- Fixed core of a small outrunner motor: it carries the stator and both bearings and stands on an aircraft's deck.
- Datum: motor axis, on the deck; z up.
- Deck screws: four M2, evenly spaced on a 9 mm circle, reaching 2 mm above the deck.
- Bearings: two, 2 × 5 × 2.5 mm. The lower one's underside is at z 0, the upper one's top at z 9.1.
- Stator: bore 6.2 mm, from z 4.8 to 8.8. Its windings start at 4.1 mm radius and hang down to z 3.7.
- The turning bell's hub is at z 9.6, and its rim comes down to z 4.4. Magnets run 0.18 mm from the stator.
- Barbs of a foot come up through the deck 5.7 mm either side of the axis, midway between screws, 3.2 mm across and 1.2 mm high.
- Three motor leads, each 1.4 mm thick, run out side by side under the windings and down towards the deck, at right angles to the line of the barbs.
- Torque 33 mN·m at peak; the shaft pulls up with 3.5 N.
- Outdoors. 4,000 a year.

With 0.18 mm between magnets and stator, both bearings must share one true axis, so the base is turned in one piece from 7075-T6. Each bearing has a 4.99 mm seat, a light press, and goes in from its own end against a shoulder; the bore between is 4.2 mm. The 3.5 N pull ends on the lower shoulder.

The tube is 6.16 mm outside, which leaves room for glue in the stator's 6.2 mm bore. At peak torque the glue carries 33 / 3.08 = 10.7 N on 77 mm², or 0.14 MPa. A 6.9 mm collar sets the stator's height.

The flange is 13 mm across and 2.4 mm thick, enough for 2 mm of screw, and stays below the windings. Four 5 mm scallops, milled between the screws, turn it into a cross. They save weight, and two of them give the foot's barbs their room. A third lets the 1.4 mm leads out, as only 1.3 mm is left between flange and windings.

The model, in FreeCAD:

```python
"""Motor base."""

import FreeCAD as App
import Part
from FreeCAD import Vector

M2 = 2
MOTOR_PATTERNS = (9, 12)  # usual circles of M2 motor mounts; this base has only the first
BASE_D, BASE_T, BASE_SCALLOP_D, BASE_SCALLOP_R = 13, 2.4, 5, 6.5
TUBE_D, TUBE_SHOULDER_D, TUBE_BORE, TUBE_TOP, TUBE_LEAD_IN = 6.2, 6.9, 4.2, 9.1, 0.2
BEARING_D = 5
BEARING_W = 2.5
BEARING_SEAT = BEARING_D - 0.01
STATOR_Z = 4.8
GLUE_GAP = 0.04
LEAD_IN = 0.3


def turned(*points):
    """A half section through (radius, z), to revolve about z."""
    corners = [Vector(r, 0, z) for r, z in points]
    return Part.Face(Part.makePolygon(corners + corners[:1]))


seat, bore, lead = BEARING_SEAT / 2, TUBE_BORE / 2, TUBE_LEAD_IN
section = turned((seat + LEAD_IN, 0), (BASE_D / 2, 0), (BASE_D / 2, BASE_T), (TUBE_SHOULDER_D / 2, BASE_T), (TUBE_SHOULDER_D / 2, STATOR_Z),
                 (TUBE_D / 2 - GLUE_GAP / 2, STATOR_Z), (TUBE_D / 2 - GLUE_GAP / 2, TUBE_TOP - lead), (TUBE_D / 2 - GLUE_GAP / 2 - lead, TUBE_TOP),
                 (seat + lead, TUBE_TOP), (seat, TUBE_TOP - lead), (seat, TUBE_TOP - BEARING_W), (bore, TUBE_TOP - BEARING_W),
                 (bore, BEARING_W), (seat, BEARING_W), (seat, LEAD_IN))
base = Part.makeSolid(section.revolve(Vector(0, 0, 0), Vector(0, 0, 1), 360))

scallop = Part.makeCylinder(BASE_SCALLOP_D / 2, BASE_T, Vector(BASE_SCALLOP_R, 0, 0))
hole = Part.makeCylinder(M2 / 2, BASE_T, Vector(MOTOR_PATTERNS[0] / 2, 0, 0))
for angle in (0, 90, 180, 270):
    base = base.cut(scallop.rotated(Vector(0, 0, 0), Vector(0, 0, 1), angle))
    base = base.cut(hole.rotated(Vector(0, 0, 0), Vector(0, 0, 1), angle + 45))

result = base.removeSplitter()
Part.show(result)
```
